Four supports, 12,000 a year in all, carry the plate under a robot's goods bin, 182 mm above the plate below. Both plates are 2.28 mm steel with 6.6 mm holes for M6 screws, 16 mm long. The goods weigh 10 kg, so each support gets about 25 N, besides the jolts of sills and the pull of its own screws, for which 5 kN is a fair figure. A frame upright stands with its face 15 mm from each support's axis. All four must be equally long, since they alone set the bin's height.

The 25 N hardly matter; the screws' pull and an equal length decide. A round aluminium bar of 12.7 mm is drilled, tapped and faced on the lathe, which holds 182 mm from piece to piece. It stays more than 8 mm clear of the upright.

After the chamfers, each end bears on a ring between 7 and 11.7 mm, about 69 mm². At 5 kN that is 72 MPa, well below what 6061-T6 yields at. The M6 threads are 16 mm deep in holes drilled to 22; a 16 mm screw through the plate uses 13.7 of them, over two diameters, as suits aluminium. Both ends are alike, so the post can't be fitted the wrong way up.

The model, in FreeCAD:

```python
"""Bin post."""

import FreeCAD as App
import Part
from FreeCAD import Vector

BIN_POST_D = 12.7
BIN_POST_LENGTH = 182
POST_THREAD, POST_DRILL = 16, 22
diameter = BIN_POST_D
length = BIN_POST_LENGTH

post = Part.makeCylinder(diameter / 2, length)
post = post.makeChamfer(0.5, [e for e in post.Edges if isinstance(e.Curve, Part.Circle)])
for end, inward in (
    (Vector(0, 0, 0), Vector(0, 0, 1)),
    (Vector(0, 0, length), Vector(0, 0, -1)),
):
    post = post.cut(Part.makeCylinder(3, POST_THREAD, end, inward))  # M6
    post = post.cut(Part.makeCylinder(2.5, POST_DRILL, end, inward))
    post = post.cut(Part.makeCone(3.5, 3, 0.5, end, inward))

result = post.removeSplitter()
Part.show(result)
```
